Three spacers hold the fixed plate of a spring-applied brake away from its magnet body. Between the two lie an armature, 3.8 mm thick, and a friction disc, 4 mm thick.

- With the brake applied, the gap between magnet and armature must be 0.3 mm, within 0.03.
- An M3 screw through each spacer clamps the plate to the body.
- The spacers stand at radius 30 mm, 120° apart. The disc's rim, at radius 26, turns beside them.
- The armature slides along them in slots 6.8 mm wide, and passes its share of the 4.5 N m braking torque to them: about 25 N each.
- 90,000 a year.

The length decides whether the brake releases: 0.3 + 3.8 + 4 = 8.1 mm. Pressing and sintering gives the plain sleeve shape cheaply at 90,000 a year, and both ends are then ground to length, matched to the disc.

The outside is 6.5 mm. In the armature's slots this leaves 0.15 mm on each side, enough to slide and little enough to limit the knock when torque reverses. It also stays 0.75 mm clear of the disc's rim. The bore of 3.4 mm passes the M3 screw.

Each end is bevelled, with a narrow 0.15 mm step at the foot of the bevel. About 16 mm² of flat face remains there for the clamping force. The 25 N from the armature is small for a steel sleeve held by its screw.

CAD program (CadQuery, mm):

```python
"""Brake spacer."""

import cadquery as cq

CLEAR = {2.5: 2.7, 3: 3.4, 4: 4.5, 5: 5.5}
BRAKE_GAP = 0.3
ARMATURE_T = 3.8
DISC_T = 4
SPACER_D = 6.5
SPACER_LEN = BRAKE_GAP + ARMATURE_T + DISC_T  # ground to suit the disc, so that the gap holds within 0.03

stock = 0.0

inner, outer, top = CLEAR[3] / 2, SPACER_D / 2, SPACER_LEN + stock
spacer = (
    cq.Workplane("XZ")
    .polyline([
        (inner, -stock),
        (outer - 0.4, -stock),
        (outer - 0.15, 0.2),
        (outer, 0.2),
        (outer, SPACER_LEN - 0.2),
        (outer - 0.15, SPACER_LEN - 0.2),
        (outer - 0.4, top),
        (inner, top),
    ])
    .close()
    .revolve(360, (0, 0, 0), (0, 1, 0))
)

result = spacer
```
